- Encloses the cell and carries the control board in the core of a flying toy that spins at 3,200 rpm.
- Datum: ball centre, z up.
- Fan hub below: rim at z = 17, radius 13.1 mm. Barbs at ±X, 3 mm wide, 0.6 mm proud, undersides at z = 13.8. Notch at +Y, 1.8 mm wide, 1.4 mm deep.
- Cell: top at z = 23.4, x = −8.3 to −2.3, 17 mm wide. It must not touch the 3 mm tube on the axis.
- Six 0.7 mm leads and their plugs, 4.7 x 1.25 mm, pass upward.
- Board: 22 mm round, underside z = 35.2; must fit only one way round.
- Cap: plugs in from above, meets z = 37.2; two 1.2 x 5 screws at ±Y, 8.8 mm radius, tips at z = 31.8.
- Light hoop: tenon 1.4 x 3 mm, outer face x = 15.3, shoulder z = 32.6, barb 2 mm lower; cemented with ABS cement.
- Light strip: its plug, 3.4 mm wide, underside z = 36.3, slides into a socket on the board from +X; its three 0.4 mm leads leave there.
- Cell and board need cooling air. Falls of 1.5 m. 200,000 yearly.

ABS suits the hoop's cement and keeps a 0.9 mm wall stiff. Core and cavity meet in the neck. Two slides along X form the waist, so the shoulder's vents and the barb windows also open along X.

From a 28 mm skirt the shell narrows to a 12.8 mm neck and widens to a 24 mm head. The neck's bore leaves 4 mm round the tube, enough for the plugs.

Six crush ribs take up the skirt's play on the hub, and a key at +Y sets its angle. The windows' lower edges sit slightly above the barbs' undersides, so the snap is preloaded.

Two ribs from the shoulder reach down behind the cell and keep it off the tube. Two more stop it 0.5 mm above its top. In the head, four ledges and two screw bosses bear the board, and a single rib fits a notch in its edge. Eight vents open the shoulder and eight the head's underside. A side arm holds the hoop's eye, with room on the inner side for the barb to pass. A notch in the rim at +X, 4 mm wide and 1.2 mm deep, lets the light strip's plug and leads through.

The part in CadQuery (millimetres):

```python
"""Pod housing."""

import math
import cadquery as cq

wall = 0.9  # pod, cap and sleeve
draft = 1
least_draft = 0.8
nip = 0.04  # how far a catch, plug or crush rib is drawn into what it presses
screw_length = 5
pilot_d = 0.95
tip_room = 0.6
fan_bottom = -5.5
hub_r = 13.4
hub_top = 17
floor_z = (-4.6, -3.6)
tube_boss_d = 4.6
clip_w = 3
catch_z = 13.8
barb_h = 1.6
catch_slope = 12
clip_play = 0.2
skirt_play, crush_ribs, crush_rib_d = 0.1, 6, 1
key_w, key_h = 1.6, 1.2
skirt_z, head_z, rim_z, waist_z = 12.2, 32.6, 37.2, 28.3
head_r, head_bore_r = 12.05, 11.15
pod_outside = [(14.16, skirt_z), (14.06, 17.8), (13, 18.8), (12.92, 24.9), (6.4, 27.4), (6.4, 29), (head_r + 0.08, 31.6), (head_r + 0.08, head_z), (head_r, rim_z)]
pod_inside = [(13.26, skirt_z), (13.19, hub_top), (12.1, hub_top), (12, 24.28), (5.53, 26.77), (5.5, waist_z), (5.53, 29.6), (head_bore_r - 0.1, 32.1), (head_bore_r, rim_z)]
shoulder_r, throat_r = 2.2, 0.7
vent_ys, vent_size, vent_z = (3, 8.2), (1.8, 5), 22.8
head_vent_r, head_vent_size, head_vent_angles = 8.4, (1.6, 2), (20, 60, 120, 160, 200, 240, 300, 340)
pod_screw_r, pod_boss_d = 8.8, 2.7
ledge_r, ledge_t, ledge_angles = 10, 1, (0, 68, 180, 248)
lead_notch_w, lead_notch_h = 4, 2
head_turn = -40  # board and cap are turned so far on the pod: the lights' socket faces the hoop
board_t = 0.8
board_z = 35.2
board_top = board_z + board_t
board_key_angle = 162
board_key_r = 10.3
board_key_top = 37
cap_screw_z = board_top + 0.8
cell_size = (6, 17, 27)
cell_x, cell_top = -tube_boss_d / 2 - cell_size[0] / 2, floor_z[1] + cell_size[2]
cell_stop, cell_stop_y, cell_play = (1, 2.6), 5.6, 0.5
cell_guide, cell_guide_y, cell_guide_z, cell_guide_ramp = (2.8, 1), 6.4, 18.5, (1, 2)  # two ribs in the pod keep the cell upright and off the tube
foot_top = -38.6
hoop_w = 3
tenon_t = 1.4
tenon_barb = 0.4
tenon_play = 0.15
tenons = [(15.3, head_z), (6, foot_top)]  # outer face and shoulder
lug_wall, lug_h = 1, 2
ON_FLOOR = (True, True, False)


def lean(height, angle=least_draft):
    """How far a drafted wall of that height leans."""
    return height * math.tan(math.radians(angle))


def turned(*points):
    """A body of revolution about Z, from the corners (radius, height) of its section."""
    return cq.Workplane("XZ").polyline(points).close().revolve(360, (0, 0, 0), (0, 1, 0))


def pin(d, z0, z1, taper=0.0, mouth=0.0):
    """A round pin or hole from z0 to z1. It widens by the angle taper, and has a lead-in at z0."""
    way = math.copysign(1, z1 - z0)
    start = [(d / 2 + mouth, z0), (d / 2, z0 + way * mouth)] if mouth else [(d / 2, z0)]
    return turned((0, z0), *start, (d / 2 + lean(abs(z1 - z0), taper), z1), (0, z1))


def block(length, width, z0, z1, taper, corner=0.0):
    """A rectangular rib or hole from z0 to z1. It widens by the angle taper."""
    grow = lean(abs(z1 - z0), taper)
    start = cq.Sketch().rect(length, width)
    end = cq.Sketch().rect(length + 2 * grow, width + 2 * grow)
    if corner:
        start = start.vertices().fillet(corner).reset()
        end = end.vertices().fillet(corner + grow).reset()
    return (
        cq.Workplane("XY", origin=(0, 0, z0))
        .placeSketch(start, end.moved(cq.Location(cq.Vector(0, 0, z1 - z0))))
        .loft()
    )


def spread(body, radius, angles):
    """Copies of a body, moved out to the radius and turned about Z to each of the angles."""
    out = cq.Location(cq.Vector(radius, 0, 0))
    turns = [cq.Location(cq.Vector(0, 0, 0), cq.Vector(0, 0, 1), angle) for angle in angles]
    return cq.Workplane("XY").newObject([body.val().moved(turn * out) for turn in turns])


def hub_radius(z):
    return hub_r - lean(z - fan_bottom, least_draft)


def pod_body(outline, radii):
    """The pod's outside or inside as one solid; radii: {corner: radius}."""
    section = cq.Sketch().polygon([(0, skirt_z), *outline, (0, rim_z), (0, skirt_z)])
    for corner, radius in radii.items():
        nearest = cq.selectors.NearestToPointSelector((*outline[corner], 0))
        section = section.vertices(nearest).fillet(radius).reset()
    return cq.Workplane("XZ").placeSketch(section).revolve(360, (0, 0, 0), (0, 1, 0))


def pod_skin():
    return pod_body(pod_outside, {3: shoulder_r, 4: throat_r, 5: throat_r, 6: 1.5})


def pod_room():
    return pod_body(pod_inside, {3: shoulder_r - wall, 4: throat_r + wall, 6: throat_r + wall, 7: 0.6})


def eye(x, z):
    """The hole for one of the hoop's tenons; the room that lets the barb pass is on its inner side."""
    length = tenon_t + tenon_barb + tenon_play
    return cq.Workplane("XY", origin=(x - length / 2, 0, z - lug_h)).box(length, hoop_w + tenon_play, lug_h, centered=ON_FLOOR)


def lug(x, z, reach):
    """An arm from the radius reach out round an eye."""
    return (
        cq.Workplane("XY", origin=(reach, 0, z - lug_h))
        .box(x + lug_wall - reach, hoop_w + tenon_play + 2 * lug_wall, lug_h, centered=(False, True, False))
        .edges(">X and |Z")
        .fillet(lug_wall)
        .cut(eye(x, z))
    )


def ledges():
    """Four ribs in the head and four in the cap hold the board's edge between them."""
    rib = block(2, ledge_t, board_z, waist_z, draft)
    return spread(rib, ledge_r + 1, [head_turn + angle for angle in ledge_angles])


def board_key():
    """The rib that keys the board."""
    rib = block(2, ledge_t, board_key_top, waist_z, draft, corner=0.25)
    return spread(rib, board_key_r + 1, [head_turn + board_key_angle])


def pod_screws(body):
    """A body at each of the cap's screws: on Y in the pod."""
    return spread(body, pod_screw_r, (90, 270))


def skirt_ribs():
    """Crush ribs that take up the skirt's play on the fan's hub; each starts with a lead-in."""
    r = crush_rib_d / 2
    rib = turned((0, catch_z), (r - 0.25, catch_z), (r, catch_z + 1.5), (r, hub_top), (0, hub_top))
    return spread(rib, hub_radius(hub_top - 1) - nip + r, [30 + i * 360 / crush_ribs for i in range(crush_ribs)])


def cell_guides():
    """Two ribs that hang from the pod's shoulder behind the cell, between the vents; each starts with a lead-in."""
    face = cell_x + cell_size[0] / 2 + lean(cell_top - cell_guide_z)
    run, rise = cell_guide_ramp
    angle = math.radians(least_draft)
    ramp_x, ramp_z = face - rise * math.sin(angle), cell_guide_z + rise * math.cos(angle)
    ramp = (
        cq.Workplane("XZ", origin=(0, cell_guide_y, 0))
        .polyline([(face + run, cell_guide_z), (ramp_x, ramp_z), (face - 1, ramp_z), (face - 1, cell_guide_z)])
        .close()
        .extrude(cell_guide[1], both=True)
    )
    return (
        block(*cell_guide, cell_guide_z, waist_z, least_draft)
        .translate((face + cell_guide[0] / 2, cell_guide_y, 0))
        .cut(ramp)
        .mirror("XZ", union=True)
    )


def make_pod_housing():
    room = (
        pod_room()
        .cut(pod_screws(pin(pod_boss_d, board_z, waist_z, draft)))
        .cut(ledges())
        .cut(board_key())
    )
    stop = block(*cell_stop, cell_top + cell_play, waist_z, draft)  # two ribs keep the cell down
    for y in (cell_stop_y, -cell_stop_y):
        room = room.cut(stop.translate((cell_x, y, 0)))
    key = cq.Workplane("XY", origin=(0, hub_r, hub_top - key_h)).box(key_w, 2.4, key_h, centered=ON_FLOOR)
    room = room.cut(cell_guides()).cut(key).cut(skirt_ribs())

    pod = pod_skin().union(lug(*tenons[0], head_bore_r - 1)).cut(room)
    pod = pod.cut(pod_screws(pin(pilot_d, board_z, cap_screw_z - screw_length - tip_room, mouth=0.15)))
    # windows for the fan's barbs, and vents that run over the shoulder
    window_h = barb_h + 2 * clip_play
    windows = (
        cq.Workplane("YZ")
        .pushPoints([(0, catch_z + lean(skirt_play, catch_slope) + nip + window_h / 2)])
        .rect(clip_w + 2 * clip_play, window_h)
        .extrude(hub_r + 2, both=True)
    )
    vents = (
        cq.Workplane("YZ")
        .pushPoints([(way * y, vent_z) for y in vent_ys for way in (1, -1)])
        .rect(*vent_size)
        .extrude(hub_r + 2, both=True)
    )
    pod = pod.cut(windows).cut(vents)
    # vents under the board
    pod = pod.cut(spread(block(*head_vent_size, head_z, waist_z, -draft), head_vent_r, head_vent_angles))
    notch = cq.Workplane("XY", origin=(head_r, 0, board_top)).box(4, lead_notch_w, lead_notch_h, centered=ON_FLOOR)
    return pod.cut(notch)


result = make_pod_housing()
```
